- One of a pair of side plates in a toggle that holds vacuum contacts closed against their springs.
- Datum: the push rod's pin. The knee pin is 65 mm from it; closed, it stands 8 mm forward of the line of thrust.
- Both pins are hardened, 9.94 mm in diameter. They must stay fixed in the pair and turn in the parts between.
- Between the pair: the rod's head, 16.4 mm wide, at one end; at the knee, two upper links and a drive link, 16.4 mm over their outer faces.
- A fixed 16 mm bar lies 30 mm forward of the closed knee pin and 6 mm above it.
- Below its head the rod has a 26 mm round flange, which reaches under both plates. Its top is 11.4 mm below the rod's pin.
- Load: three poles push up with 3.1 kN, shared by the pair.
- Motion: about 35° each way at every turn of the handle, in dry SF6.
- 2,000 a year.

The pair works like the outer plates of a chain: both pins are pressed in, and turn in the parts between. This keeps wear out of the plates' own holes and makes the two swing as one.

Each plate is cut by laser from 4 mm C45, and its holes are reamed to 9.90 mm, for 0.04 mm of interference on the pins. A laser-cut hole alone wouldn't hold that fit. The centres are 65 mm apart.

At 8 mm past centre the toggle's slope adds under 1% to the thrust, so each plate carries about 1.56 kN. That gives 1,560 / (10 × 4) = 39 MPa on the pin seat and 32 MPa of compression beside the hole, both low for C45.

The 22 mm width leaves 6 mm of steel round each hole to hold the press fit. The round ends follow the pins, and clear the fixed bar by more than 10 mm. At 11 mm radius the lower end swings just 0.4 mm above the rod's flange, which leaves no room for a wider one.

The model, in OpenSCAD:

```openscad
// Lower toggle link. Both pins are pressed into it, as into the outer plates of a chain.

$fn = 96;

RUNNING = 0.06;
TIGHT = 0.04;
TOGGLE_L = 65;
LINK_T = 4;
LINK_W = 22;
PIN_D = 10;
PIN_SEAT = PIN_D - RUNNING - TIGHT;
eps = 0.01;

module link(length, t, hole) {
    // Drawn in (y, z) and extruded along x.
    rotate([90, 0, 90])
        difference() {
            linear_extrude(t, center = true)
                hull()
                    for (y = [0, length])
                        translate([y, 0])
                            circle(d = LINK_W);
            for (y = [0, length])
                translate([y, 0, 0])
                    cylinder(d = hole, h = t + 2 * eps, center = true);
        }
}

link(TOGGLE_L, LINK_T, PIN_SEAT);
```
